- Body of a light bar in a speaker: separates twelve rows of light, so that each row shows alone.
- Datum: front face of the LED board, at its middle; mm.
- LED board: 18 wide, 298 long, 1 thick, a pair of LEDs across each row, rows at 22 pitch. Holes along its axis: Ø2.2 at ±22, slots 3.2 × 2.2 at ±66 and ±110, Ø3.8 at ±144 for the end screws. It must not slap.
- Front: a milky film, 26 × 264 × 0.5, is stuck on.
- A steel guard passes 10.4 ahead of the datum at the nearest point.
- Speaker baffle: Ø7 posts for 3.5 mm screws on the axis at ±144, behind the board; two more at mid-length, 17.5 to either side, level with the datum.
- Other bars stand at 46 centres; sound must pass between them.
- Shocks of 50 g; indoors.
- 180,000 a year, three per speaker.

Each row gets a flared cell: 9 mm long at the board and 17.5 mm at the film, so light spreads but does not reach the next row. The rungs leave 4.5 mm lands at the front for the film's adhesive. The ladder is 26 mm wide, which leaves 20 mm for sound between bars, and 9 mm high. With the film it stays 0.9 mm off the guard.

It is moulded in black ABS, which stops stray light. Cells open along the pull, and the rungs are hollow from behind to keep walls near 1.2 mm.

Six 2 mm pegs pass through the board and are heat-staked to 3.6 mm heads. Every peg sits on a web across its hollow rung. The two in round holes locate the board; the others can slide in their slots as plastic and board expand differently.

Tabs 1.5 mm thick take the end screws, and two ears hold the middle of the 288 mm span against shocks.

CAD program (CadQuery, mm):

```python
"""Light ladder. Twelve flared cells between hollow rungs; pegs under every second rung are heat-staked over the light board."""

import math

import cadquery as cq

CLEAR = 3.8
BAR_W = 26
CELLS = 12
CELL_PITCH = 22
CELL_H = 17.5
LADDER_H, LADDER_WALL, CELL_THROAT, TAB_W, TAB_T = 9, 1.2, 9, 10, 1.5
STRIP_T = 1
BAR_SCREW = 144
BAR_EAR = 17.5
STAKES, STAKE_D, STAKE_HEAD, STAKE_H = [(0, k * CELL_PITCH) for k in range(-5, 6, 2)], 2, 3.6, 1
BAR_L = CELLS * CELL_PITCH
staked = True


def rounded(width, height, radius):
    return cq.Sketch().rect(width, height).vertices().fillet(radius)


inside, rung = BAR_W - 2 * LADDER_WALL, CELL_PITCH - CELL_THROAT - 2.2 * LADDER_WALL
top = cq.Location((0, 0, LADDER_H))
cell = (
    cq.Workplane()
    .placeSketch(rounded(inside - 0.4, CELL_THROAT, 1), rounded(inside, CELL_H, 1).moved(top))
    .loft()
)
hollow = (
    cq.Workplane()
    .rect(inside + 0.2, rung)
    .workplane(offset=LADDER_H - LADDER_WALL)
    .rect(inside - 0.1, 3)
    .loft()
)
web = (  # across a hollow rung, over a peg
    cq.Workplane()
    .rect(STAKE_D + 0.2, rung + LADDER_WALL)
    .workplane(offset=LADDER_H - LADDER_WALL / 2)
    .rect(STAKE_D + 0.4, 3.5)
    .loft()
)

# the sides lean out by 1 degree towards the bottom
flare = LADDER_H * math.tan(math.radians(1))
length = BAR_L + CELL_PITCH - CELL_THROAT
ladder = (
    cq.Workplane()
    .placeSketch(
        rounded(BAR_W + 2 * flare, length + 2 * flare, 1 + flare),
        rounded(BAR_W, length, 1).moved(top),
    )
    .loft()
)

# tabs at the ends, and ears at the middle
ears = cq.Workplane().placeSketch(rounded(2 * BAR_EAR + TAB_W - 1, TAB_W, 2)).extrude(TAB_T)
tabs = (
    cq.Workplane()
    .slot2D(2 * BAR_SCREW + TAB_W, TAB_W, 90)
    .extrude(TAB_T)
    .union(ears)
    .pushPoints([(0, -BAR_SCREW), (0, BAR_SCREW), (-BAR_EAR, 0), (BAR_EAR, 0)])
    .circle(CLEAR / 2)
    .cutBlind(TAB_T)
)
ladder = ladder.union(tabs)

ladder = ladder.cut(
    cq.Workplane().rarray(1, CELL_PITCH, 1, CELLS).eachpoint(lambda loc: cell.val().moved(loc))
)
ladder = ladder.cut(
    cq.Workplane().rarray(1, CELL_PITCH, 1, CELLS + 1).eachpoint(lambda loc: hollow.val().moved(loc))
)

# the end rungs are hollow up to the end walls
draft = (LADDER_H - LADDER_WALL) * math.tan(math.radians(1))
end_hollow = (
    cq.Workplane()
    .rect(inside + 0.3, rung / 2 + 0.4)
    .workplane(offset=LADDER_H - LADDER_WALL)
    .rect(inside + 0.3 - 2 * draft, rung / 2 + 0.4 - 2 * draft)
    .loft()
)
for side in (-1, 1):
    ladder = ladder.cut(end_hollow.translate((0, side * (BAR_L + rung / 2) / 2, 0)))

ladder = ladder.union(
    cq.Workplane().pushPoints(STAKES).eachpoint(lambda loc: web.val().moved(loc))
)
peg_h = STRIP_T + (0 if staked else STAKE_H * (STAKE_HEAD / STAKE_D) ** 2)
ladder = ladder.union(cq.Workplane().pushPoints(STAKES).circle(STAKE_D / 2).extrude(-peg_h))
if staked:
    ladder = ladder.union(
        cq.Workplane("XY", origin=(0, 0, -STRIP_T))
        .pushPoints(STAKES)
        .circle(STAKE_HEAD / 2)
        .extrude(-STAKE_H)
    )

result = ladder
```
